- This part turns with the handle of a fused busway switch. It stops the handle at OFF and ON, and lets a padlock hold it at OFF.
- Datum: the pivot's axis and shoulder (z = 0), handle at OFF.
- Pivot: spigot 15 mm across, 5.12 mm high, flats 11 mm apart and square to x. The handle's 3.04 mm plate lies on top, over x > −22; one screw must clamp both.
- Below: a wave washer, 28 mm outside, presses up. The fixed end plate is at z = −2.25.
- Stop: a fixed round head of 11 mm at radius 32 mm and +25°, from z = 0.23 to 1.73. The handle turns +60° to ON.
- Padlock: 6 mm shackle along x, at y = −16, z = 19.75. The fixed bracket's 8 mm hole begins at x = −61.
- Load: 150 N at 93 mm radius, and prying at the padlock.
- Indoors; 2,000 a year.

Two jobs share one plate here: a curved slot for the stop and an upright tab for the padlock. At 2,000 a year I laser-cut it from 2.28 mm S355, bend it once and zinc plate it. S355 gives reserve against someone prying at the padlock.

With the handle's 3.04 mm the stack is 5.32 mm, 0.2 mm above the spigot, so the screw clamps the plates and not the spigot.

The slot is 11.2 mm wide and spans 60° at 32 mm radius, so its two ends set OFF and ON. The hookstick's 150 × 0.093 = 13.95 N m puts 13.95 / 0.032 = 436 N on the head, or 436 / (11 × 1.5) = 26 MPa. I leave 5.4 mm of steel outside the slot.

The tab stands 52 mm from the axis, clear of the handle, so a locked shackle sees only 13.95 / 0.052 = 268 N. Its 8 mm hole passes the 6 mm shackle. The play in both holes lets the handle move a few degrees, far short of its 60°.

The part in FreeCAD (millimetres):

```python
"""Lockout adapter."""

import math

import FreeCAD as App
import Part
from FreeCAD import Vector

PLATE = 2.28
PLATE_RADIUS = 3.5
PLAY = 0.2
HEIGHT = 316
BOTTOM = 34
TOP = BOTTOM + HEIGHT
ROOF = TOP + PLATE
COLLAR_D = 11
PIVOT_Y = 85
HANDLE_SWING = 60
SPIGOT_D = 15
SPIGOT_FLATS = 11
SPACER = 1.5
FRICTION_ROOM = 0.75  # for the paint and a wave washer of 0.4 strip, which never goes solid
NECK = PLATE + SPACER + FRICTION_ROOM  # the wave washer takes up the float, and keeps the handle where it is left
STOP_RADIUS, STOP_ANGLE = 32, 25  # a rivet in the end plate stops the handle both ways
ADAPTER_Z = TOP + NECK
PADLOCK_D, PADLOCK_Y, PADLOCK_Z = 8, 69, ROOF + 22


def prism(points, direction):
    """A closed outline, extruded."""
    return Part.Face(Part.makePolygon(points + points[:1])).extrude(direction)


def fillet(shape, radius, *centres):
    """Rounds the edges that have their middles at the given points."""
    edges = [e for e in shape.Edges if any(e.CenterOfMass.isEqual(c, 1e-4) for c in centres)]
    return shape.makeFillet(radius, edges)


def polar(radius, angle):
    a = math.radians(angle)
    return Vector(radius * math.cos(a), radius * math.sin(a), 0)


def arc_slot(radius, start, span, width):
    middle, end = start + span / 2, start + span
    inner, outer = radius - width / 2, radius + width / 2
    ahead = math.copysign(90, span)
    start_cap = polar(radius, start) + polar(width / 2, start - ahead)
    end_cap = polar(radius, end) + polar(width / 2, end + ahead)
    arcs = [
        Part.Arc(polar(outer, start), polar(outer, middle), polar(outer, end)),
        Part.Arc(polar(outer, end), end_cap, polar(inner, end)),
        Part.Arc(polar(inner, end), polar(inner, middle), polar(inner, start)),
        Part.Arc(polar(inner, start), start_cap, polar(outer, start)),
    ]
    return Part.Face(Part.Wire([a.toShape() for a in arcs])).extrude(Vector(0, 0, PLATE))


def double_d(d, flats):
    box = Part.makeBox(flats, d + 1, PLATE, Vector(-flats / 2, -(d + 1) / 2, 0))
    return Part.makeCylinder(d / 2, PLATE).common(box)


x = -52
corners = [(x + 8, -6), (-12, 16), (26, 20), (26, -24), (-14, -42), (x + 8, -42)]
plate = prism([Vector(*c, 0) for c in corners], Vector(0, 0, PLATE))
plate = fillet(plate, 6, Vector(-12, 16, PLATE / 2), Vector(-14, -42, PLATE / 2))
plate = plate.fuse(arc_slot(STOP_RADIUS, STOP_ANGLE, -HANDLE_SWING, 2 * COLLAR_D))
plate = plate.cut(arc_slot(STOP_RADIUS, STOP_ANGLE, -HANDLE_SWING, COLLAR_D + PLAY))
plate = plate.cut(double_d(SPIGOT_D + PLAY, SPIGOT_FLATS + PLAY))

inside, outside = x + PLATE / 2, x - PLATE / 2
corners = [(x + 8, 0), (x + 8, PLATE), (inside, PLATE), (inside, 29), (outside, 29), (outside, 0)]
flange = prism([Vector(cx, -6, cz) for cx, cz in corners], Vector(0, -36, 0))
flange = fillet(flange, PLATE_RADIUS, Vector(inside, -24, PLATE))
flange = fillet(flange, PLATE_RADIUS + PLATE, Vector(outside, -24, 0))
flange = fillet(flange, 4, Vector(x, -6, 29), Vector(x, -42, 29))

adapter = plate.fuse(flange).removeSplitter()
hole = Vector(x - PLATE, PADLOCK_Y - PIVOT_Y, PADLOCK_Z - ADAPTER_Z)
adapter = adapter.cut(Part.makeCylinder(PADLOCK_D / 2, 2 * PLATE, hole, Vector(1, 0, 0)))

result = adapter
Part.show(result)
```
